- Guides a transformer's core and coils as a crane lowers them into the tank, then stops them sliding during transport.
- Datum: the tank floor's top face, 6 mm steel.
- Each pin enters a 52 mm hole in a foot plate 12 mm thick. The plate's underside comes to rest 8 mm above the floor, give or take 2 mm.
- The load may come down as much as 25 mm to one side, and the crew can't see the feet.
- Sideways load: core and coils weigh about 1,100 kg. At 1 g that is 11 kN, which one pin may have to take alone because of the play in the holes.
- Immersed in hot mineral oil for life.
- Four per tank, 2,000 a year.

One piece has to do two jobs at different heights: a cone to catch the foot, and below it a cylinder to hold it. I turn both from S235 bar, which can be welded to the floor.

The shank is 50 mm across, 1 mm clear all round in the hole. It is 24 mm high, so it still stands 2 mm above a foot plate resting at its highest. From there a cone runs to a 1 mm tip at 55 mm. With so small a tip, a hole 25 mm off centre still finds it.

A 3 mm chamfer round the base takes the weld, so no bead stands out under the foot. The weld ring, 44 to 50 mm across, is the weakest section. One pin taking 11 kN at the middle of a foot at its highest, 16 mm up, gives 11,000 / 443 = 25 MPa in shear and 11,000 × 16 / 4,910 = 36 MPa in bending.

The model, in CadQuery:

```python
"""Locating pin. Its point finds a foot that comes down as much as 25 aside; the weld fills its chamfer."""

import cadquery as cq

PIN_D = 50
PIN_H = 55
PIN_SHANK = 24
PIN_TIP = 1
PIN_CHAMFER = 3

r = PIN_D / 2

# half section (r, z), turned about z
result = (
    cq.Workplane("XZ")
    .polyline([(0, 0), (r - PIN_CHAMFER, 0), (r, PIN_CHAMFER), (r, PIN_SHANK), (PIN_TIP / 2, PIN_H), (0, PIN_H)])
    .close()
    .revolve(360, (0, 0, 0), (0, 1, 0))
)
```
